Each of a submarine's four fins needs a stock that turns it 25 degrees each way with up to 140 N m, four a year. Measured outward from the floor of the drive shaft's slot, which is 16 mm wide and 16 mm deep in a 44 mm shaft and runs along the blade's chord, two plain bearings bored 40.5 mm lie at 36 to 74.5 mm and 245.5 to 284 mm, and the plastic blade is bored 40 mm from 75 to 245 mm and 25 mm from 292 to 359 mm and must not slip on the stock. The blade's side force of 1.2 kN acts at 322 mm, none of its bending may reach the drive, and the stock goes in from the drive's end, in sea water.

316 resists the sea and runs well in plastic bearings. The stock is turned, 40 mm thick up to 289 mm and 25 mm beyond, so it passes both bearings and the blade from one end.

The drive's end is a tongue 15.9 mm thick. Its 0.1 mm of play lets it slide along the slot; the price is 0.3 degrees of lost motion at the fin. Its flats stand square to the blade's chord, parallel to the cross pins. Along the chord they would face the side force, where the tongue can move 0.05 mm each way but the stock 0.26 mm in its bearings, so the tongue would touch first and hand some 0.2 kN to the drive. The brief's slot runs along the chord, and this tongue enters it only with the blade a quarter turn off. The drive's designer is therefore asked to turn the shaft's middle position by 90 degrees, so that its slot lies square to the chord too, and no stock is made before he agrees. The tongue then slides with the side force until both bearings carry the stock, but only at low torque. At 140 N m its flats press on the slot with some 140 / 0.027 = 5,200 N each, and even a friction of 0.1 holds the tongue against 2 × 0.1 × 5.2 = 1 kN, so the 0.2 kN still reaches the drive. To keep that out too, a coupling that gives 0.4 mm sideways without sliding must take the place of tongue and slot. The brief gives the slot, so the stock still ends in the tongue, and at high torque it misses the need to keep all bending from the drive. The lead engineer must choose between such a coupling and a drive whose designer accepts the 0.2 kN. Twisted by 140 N m, the tongue sees about 60 MPa, half of what 316 bears in shear. Its flats run out in a 10 mm radius to avoid a sharp notch.

Two 10 mm cross pins, at 122 and 202 mm, hold the blade. They are pressed into reamed holes and bear on the blade outside the stock. If the whole side force came on the thin end, the step would see 1,200 × 33 / 1,534 = 26 MPa.

CAD program (build123d, mm):

```python
"""Fin stock. Its z runs outward along the axis, with the floor of the drive shaft's slot at z = 228; the blade lies in x and z."""

from typing import NamedTuple
from build123d import *

HORN_TOP = 517
STOCK_R, STOCK_END_R, STOCK_TOP, PIN_Z, PIN = 20, 12.5, 585, (350, 430), (10, 60)
TONGUE, TONGUE_Z = 16, (228, 244)
TONGUE_PLAY, TONGUE_ROOT = 0.1, 10  # in the output shaft's slot: 0.3 degrees at the fin; the radius in which its flats run out
SLIP = 0.01
PIN_TIGHT = 0.03  # a dowel's hole is reamed this much under size
SIDES = (-1, 1)  # the tongue's two flats


def facing(point, normal, x_dir=None):
    return (Plane(point, x_dir, normal) if x_dir else Plane(point, z_dir=normal)).location


def raised(places, by):
    return [place * Pos(0, 0, by) for place in places]


class Holes(NamedTuple):
    """Like holes. Each place lies in a mouth, with its z out of the work."""

    places: list
    d: float
    depth: float
    tap: float = 0
    pitch: float = 0
    thread: float = 0
    sink: float = 0
    ream: bool = False


def drill(*groups):
    """Cuts the holes out of the part that is being built."""
    for holes in groups:
        r = holes.d / 2
        wall = [(holes.sink / 2 + 1.5, 1.5), (r, r - holes.sink / 2)] if holes.sink else [(r, 1.5)]
        if holes.tap:
            wall = [(holes.tap / 2, 1.5), (holes.tap / 2, -holes.thread), (r, -holes.thread)]
        cutter = Solid.revolve(outline([(0, 1.5), *wall, (r, -holes.depth), (0, -holes.depth)], Plane.XZ), 360, Axis.Z)
        with Locations(*holes.places):
            add(cutter, mode=Mode.SUBTRACT)


def outline(points, plane=Plane.XY):
    return Face(Wire.make_polygon([plane.from_local_coords(p) for p in points]))


def broken(points, size=0.5):
    """A turned profile, given anticlockwise in (r, z), with a lead-in chamfer on each outside corner."""
    out = []
    for before, here, after in zip(points[-1:] + points, points, points[1:] + points[:1]):
        a, b = Vector(before) - Vector(here), Vector(after) - Vector(here)
        c = min(size, a.length / 2.5, b.length / 2.5)
        sharp = here[0] > 0 and b.cross(a).Z > 0 and a.get_angle(b) < 115
        out += [tuple(Vector(here) + v.normalized() * c)[:2] for v in (a, b)] if sharp else [here]
    return out


def lathe(points, grooves=(), size=0.5):
    """Revolves a profile into the part that is being built; a groove is (from z, to z, radius of its floor)."""
    revolve(outline(broken(points, size), Plane.XZ), Axis.Z)
    for z0, z1, r in grooves:
        revolve(outline([(r, z0), (r + 8, z0), (r + 8, z1), (r, z1)], Plane.XZ), Axis.Z, mode=Mode.SUBTRACT)


def both(*values):
    return [side * v for v in values for side in SIDES]


PIN_PLACES = [facing((0, 40, z), (0, 1, 0)) for z in PIN_Z]
STOCK = [(0, TONGUE_Z[0] + 1), (STOCK_R - SLIP, TONGUE_Z[0] + 1), (STOCK_R - SLIP, HORN_TOP), (STOCK_END_R - SLIP, HORN_TOP), (STOCK_END_R - SLIP, STOCK_TOP), (0, STOCK_TOP)]
STOCK_HOLES = [Holes(raised(PIN_PLACES, STOCK_R - 40), PIN[0] - PIN_TIGHT, 2 * STOCK_R + 5, ream=True)]
TONGUE_T, TONGUE_END = TONGUE - TONGUE_PLAY, TONGUE_Z[1] + 1 + TONGUE_ROOT

with BuildPart() as stock:
    lathe(STOCK, size=1)
    with BuildSketch(Plane.XZ):  # the flats lie along the blade's side force, so that the tongue can slide with it
        with Locations(*[(x, TONGUE_END) for x in both(TONGUE_T / 2 + STOCK_R)]):
            RectangleRounded(2 * STOCK_R, 3 * STOCK_R, TONGUE_ROOT, align=(Align.CENTER, Align.MAX))
    extrude(amount=2 * STOCK_R, both=True, mode=Mode.SUBTRACT)
    drill(*STOCK_HOLES)

result = stock.part
```
